- One of two guides that lead a drone's battery down into its bay and carry it there.
- Datum: 0.4 mm outward of the bottom of the groove in the pack's side, at frame mid-height; x forward, y away from the pack, z up.
- Pack: 13 kg, changed by hand after every flight. Groove 30.8 wide and about 15 deep, closed above at z = 59, where it narrows to 20 over the last 13 mm.
- Support: a flat aluminium face at y = 51, from x = −7 forward and z = −25 to 25, 10 mm thick. Screw ends come flush with it at x = 8, z = ±16. For the opposite guide these x values change sign.
- A spring leaf that locks the pack stands on the plane y = 18, held by M4 screws at x = ±6, z = 35.
- A 17 mm loom passes along x at y = 27, z = −27.
- Load: half the pack at a 2 g landing, 128 N.
- Wet, dusty. 400 a year.

A 13 kg pack slides on this piece at every flight, often with grit on it. Acetal slides dry, takes up little water and doesn't scrape the case. At 400 a year I mill it from plate and save a mould.

The rail is 30 mm wide and 193 mm long. Its top narrows to 20 mm over 12 mm and slopes back on the pack's side, so it finds the groove and then centres the pack. The pack rests on about 20 by 10.7 mm: 128 N gives 0.6 MPa.

A foot 44 mm high reaches back to the support, with a gusset below. Two M5 screws go in from the pack's side, their heads seated 18 mm deep so that the pack clears them. Four shallow pockets clear the screw ends on either side of the bay, so one piece serves both. A 20 mm hole passes the loom, with nearly 5 mm of gusset left below it. Two M4 threads, 11 mm deep, hold the leaf.

The part in FreeCAD (millimetres):

```python
"""Battery guide."""

import FreeCAD as App
import Part
from FreeCAD import Vector
from math import radians, tan

BOTH = (1, -1)
X = Vector(1, 0, 0)
Y = Vector(0, 1, 0)
PITCH = {3: 0.5, 4: 0.7, 5: 0.8, 6: 1.0, 8: 1.25}
CORE = {3: 2.5, 4: 3.3, 5: 4.2, 6: 5.0, 8: 6.8}
CLEAR = {3: 3.4, 4: 4.5, 5: 5.5, 6: 6.6, 8: 9.0}
TAP_RUN_OUT = 3  # drilled beyond a blind thread, in pitches
BOX_W = 30
RAIL_Y = 198
FRAME_Z = 526
RAIL_IN = RAIL_Y - BOX_W / 2
RAIL_BOLTS = (207, 222)
BOLT_RISE = 16
CHEEK_IN = 10
GUIDE_X, GUIDE_W, GUIDE_Y, GUIDE_T, GUIDE_Z = 199, 30, 122, 18, (392, 585)
GUIDE_SCREW_RISE, GUIDE_GRIP, GUIDE_LEAD = 7, 33, (5, 12)
LEAF_SCREWS = (6, 561)


def prism(points, along):
    """Extrudes the face through the points."""
    return Part.Face(Part.makePolygon([*points, points[0]])).extrude(along)


def bore(at, along, d, depth):
    return Part.makeCylinder(d / 2, depth, at, along)


def blind_tap(at, along, d, depth):
    deep, r = depth + TAP_RUN_OUT * PITCH[d], CORE[d] / 2
    core = Part.makeCylinder(r, deep, at, along)
    tip = Part.makeCone(r, 0, r * tan(radians(31)), at + along * deep, along)
    return bore(at, along, d, depth).fuse(core.fuse(tip))


GUIDE_REACH = RAIL_IN - CHEEK_IN - GUIDE_Y
# corners (y, z) or (y, z, radius)
GUIDE_OUTLINE = [(0, GUIDE_Z[0] - FRAME_Z, 2), (GUIDE_T, GUIDE_Z[0] - FRAME_Z, 2), (GUIDE_T, -60, 10), (GUIDE_REACH, -22), (GUIDE_REACH, 22), (GUIDE_T, 22, 7),
                 (GUIDE_T, GUIDE_Z[1] - FRAME_Z, 2), (4, GUIDE_Z[1] - FRAME_Z), (0, GUIDE_Z[1] - FRAME_Z - GUIDE_LEAD[1])]
GUIDE_HOLES = [bore(Vector(0, 0, s * GUIDE_SCREW_RISE), Y, d, depth) for s in BOTH
               for d, depth in ((10, GUIDE_REACH - GUIDE_GRIP), (CLEAR[5], GUIDE_REACH))]
GUIDE_RELIEFS = [bore(Vector(sx * (RAIL_BOLTS[0] - GUIDE_X), GUIDE_REACH, sz * BOLT_RISE), -Y, 7, 3) for sx in BOTH for sz in BOTH]
GUIDE_CABLE_WAY = bore(Vector(GUIDE_W / 2, 27, -27), -X, 20, GUIDE_W)
GUIDE_LEAF_HOLES = [blind_tap(Vector(s * LEAF_SCREWS[0], GUIDE_T, LEAF_SCREWS[1] - FRAME_Z), -Y, 4, 11) for s in BOTH]


def guide_wedge(top):
    """A guide from the side: its top finds the battery's groove, and seats it fore and aft."""
    across, down = GUIDE_LEAD
    half = [(GUIDE_W / 2, top - 300), (GUIDE_W / 2, top - down), (GUIDE_W / 2 - across, top)]
    return [Vector(x, 0, z) for x, z in [*half, *((-x, z) for x, z in half[::-1])]]


guide = prism([Vector(-GUIDE_W / 2, p[0], p[1]) for p in GUIDE_OUTLINE], X * GUIDE_W)
for y, z, r in (p for p in GUIDE_OUTLINE if len(p) > 2):
    corner = [e for e in guide.Edges if e.CenterOfMass.distanceToPoint(Vector(0, y, z)) < 0.01]
    guide = guide.makeFillet(r, corner)

guide = guide.common(prism(guide_wedge(GUIDE_Z[1] - FRAME_Z), Y * GUIDE_REACH))
for hole in [*GUIDE_HOLES, *GUIDE_RELIEFS, GUIDE_CABLE_WAY, *GUIDE_LEAF_HOLES]:
    guide = guide.cut(hole)

result = guide.removeSplitter()
Part.show(result)
```
